- Holds the end of a corrugated conduit inside a robot's hollow arm, so that the loop outside can flex without pulling on the leads.
- Datum: the inner face of the arm's wall, midway between two M5 screws that come through it 46 mm apart and stand 7 mm proud.
- The conduit is 42 mm outside and is to be squeezed to 41. Its axis runs 26 mm from the datum face, square to the line of the screws.
- A bought steel saddle, 64 × 20 mm, closes round the other half with two M4 screws 54 mm apart. They reach 8.5 mm past it.
- The leads are already in the conduit when it is clamped.
- Repeated tugging as the elbow bends; dry.
- One per robot, 300 a year.

Because the conduit arrives full of leads, it cannot be threaded through a hole. The block is therefore only half of the seat, and the saddle closes it.

I saw it from 6061 flat bar and mill the seat, which needs no special tool. It is 64 × 20 mm, to match the saddle, and 26 mm high, which puts the conduit's axis in its lower face. The seat is a half round of 41 mm, so block and saddle take 1 mm off the conduit's diameter and grip it. Above the seat 5.5 mm of metal remains.

The M5 threads stand 23 mm from the middle, where the block is solid beside the seat. They are blind, 9 mm deep, for 7 mm of screw. The M4 threads come up from below at 27 mm, 10 mm deep, and end short of the M5 holes. All are tapped in a jig, and the block is anodised.

The model, in CadQuery:

```python
"""Upper conduit clamp. z points out of the arm, and z = 0 is the outside of its wall; the datum, the wall's inner face, lies at z = -9."""

import math
import cadquery as cq

PITCH = {4: 0.7, 5: 0.8}
CONDUIT_GRIP = 41
ARM_WALL = 9
CLAMP_PLATE, CLAMP_BLOCK, SADDLE_THICK = (86, 26, 4), (64, 20), 1.5
UPPER_SEAT = -ARM_WALL - 26

# spots, thread, length, and the grip they pass through before their thread begins
BLOCK_BOLTS = ([(-23, 0), (23, 0)], 5, 20, CLAMP_PLATE[2] + ARM_WALL)
SADDLE_BOLTS = ([(-27, 0), (27, 0)], 4, 10, SADDLE_THICK)


def tapped(z, direction, spots, m, length, grip):
    """The threads and cores of a set of screws that enter at z; direction: 1 is up, -1 is down."""
    depth = math.ceil(length - grip + 2 * PITCH[m])
    drilled = depth + math.ceil(2 * PITCH[m])  # depth of a tapped hole's core
    start = cq.Workplane("XY", origin=(0, 0, z)).pushPoints(spots)
    threads = start.circle(m / 2).extrude(direction * depth)
    cores = start.circle(round(m - PITCH[m], 1) / 2).extrude(direction * drilled)
    return threads.union(cores)


def conduit_clamp(bottom):
    """The seat of a conduit's end, inside the arm; a saddle closes it"""
    return (
        cq.Workplane("XY", origin=(0, 0, (bottom - ARM_WALL) / 2))
        .box(CLAMP_BLOCK[0], CLAMP_BLOCK[1], -ARM_WALL - bottom)
        .edges("|Y")
        .fillet(1)
        .cut(cq.Workplane("XZ", origin=(0, 0, bottom)).circle(CONDUIT_GRIP / 2).extrude(CLAMP_BLOCK[1], both=True))
        .cut(tapped(-ARM_WALL, -1, *BLOCK_BOLTS))
        .cut(tapped(bottom, 1, *SADDLE_BOLTS))
    )


result = conduit_clamp(UPPER_SEAT)
```
